A food line is opened every day at one screwed union. Needed: the nut that pulls its two halves together.

Datum: the back of the liner's flange, z away from the joint.
- Liner: tube 50.8 mm across, with a flange 60 mm across from z −4 to 0. The nut stays on the tube when undone; 75 mm of tube is free.
- Male part: 2 inch IDF thread to ISO 2853, 64.05 mm, 8 per inch, from z −21 to −8.
- Pressure of 6 bar on a 59.5 mm gasket pulls with 1.7 kN.
- Turned by a hinged hook spanner for 60 to 90 mm nuts with square 8 mm slots. There may be little room to swing it.
- Outside the product, but splashed and washed.
- 60 a year.

The nut never touches product, so 304 is enough. It is turned and threaded from bar, then slotted on the mill.

A 4 mm lip with a 51.2 mm bore runs freely on the tube and bears on the flange. The pull shears it by 1700 / (π × 60 × 4) = 2.3 MPa. The nut reaches back to z −19, so 11 mm of the threads overlap; past the chamfers, 7 mm of that, just over two turns, has its full depth. A relief 64.8 mm across and 5 long lets the thread run out and takes the flange.

Six slots, 8 wide and 3.5 deep, give the spanner a new hold every 60°. They set the outside diameter: at 78 mm, 3.1 mm of wall is left between a slot and the relief. The slots run right through, so they drain and brush out.

The model, in FreeCAD:

```python
"""Union nut."""

import math
import FreeCAD as App
import Part
from FreeCAD import Vector

IDF_PITCH = 3.175
IDF_THREAD_L = 13
IDF_NOSE_L = 2
IDF_FLANKS = 29
IDF_ROOT_W = 1.2
IDF_NUT_BORE = 61.1
IDF_NUT_ROOT_D = 64.4
FITTING_L = 83
IDF_GASKET_T = 2
LINER_FLANGE_T = 4
NUT_D = 78  # leaves 3.1 of wall between slot and thread relief
NUT_DEPTH = 19
NUT_LIP = 4
NUT_BORE = 51.2
NUT_RELIEF = 5
NUT_SLOTS, NUT_SLOT_W, NUT_SLOT_DEPTH = 6, 8, 3.5  # square, as in DIN 1804, for a hinged hook spanner 60 to 90


def turned(*points):
    """A half section of (radius, z) points, to be revolved about z."""
    points = [Vector(r, 0, z) for r, z in points]
    return Part.makePolygon(points + points[:1])


IDF_THREAD_END = FITTING_L - IDF_NOSE_L
IDF_THREAD_START = IDF_THREAD_END - IDF_THREAD_L
IDF_FIRST_GROOVE = IDF_THREAD_START - IDF_PITCH
NUT_FIRST_GROOVE = IDF_FIRST_GROOVE + IDF_PITCH / 2 - (FITTING_L + IDF_GASKET_T + LINER_FLANGE_T)
NUT_RELIEF_D = 64.8


def idf_groove(root, mouth, z):
    """One turn of the union's trapezoidal groove, from its root's radius out past the crest."""
    wide = IDF_ROOT_W / 2 + abs(mouth - root) * math.tan(math.radians(IDF_FLANKS / 2))
    section = turned((root, z - IDF_ROOT_W / 2), (mouth, z - wide), (mouth, z + wide), (root, z + IDF_ROOT_W / 2))
    helix = Part.makeHelix(IDF_PITCH, IDF_PITCH, root)
    helix.translate(Vector(0, 0, z))
    return Part.Wire(helix.Edges).makePipeShell([section], True, True)


def nut_section():
    """Outside and inside, from the mouth."""
    r, bore, relief = NUT_D / 2, IDF_NUT_BORE / 2, NUT_RELIEF_D / 2
    return ([(r - 1, -NUT_DEPTH), (r, 1 - NUT_DEPTH), (r, NUT_LIP - 2), (r - 2, NUT_LIP)],
            [(relief, -NUT_DEPTH), (bore, relief - bore - NUT_DEPTH), (bore, -NUT_RELIEF), (relief, -NUT_RELIEF), (relief, 0), (NUT_BORE / 2, 0), (NUT_BORE / 2, NUT_LIP)])


outside, inside = nut_section()
nut = Part.Face(turned(*outside, *inside[::-1])).revolve(Vector(0, 0, 0), Vector(0, 0, 1), 360)
for k in range(6):
    nut = nut.cut(idf_groove(IDF_NUT_ROOT_D / 2, IDF_NUT_BORE / 2 - 0.3, NUT_FIRST_GROOVE + k * IDF_PITCH))
slot = Part.makeBox(2 * NUT_SLOT_DEPTH, NUT_SLOT_W, 2 * NUT_DEPTH,
                    Vector(NUT_D / 2 - NUT_SLOT_DEPTH, -NUT_SLOT_W / 2, -NUT_DEPTH))
for k in range(NUT_SLOTS):
    nut = nut.cut(slot.rotated(Vector(0, 0, 0), Vector(0, 0, 1), k * 360 / NUT_SLOTS))

result = nut
Part.show(result)
```
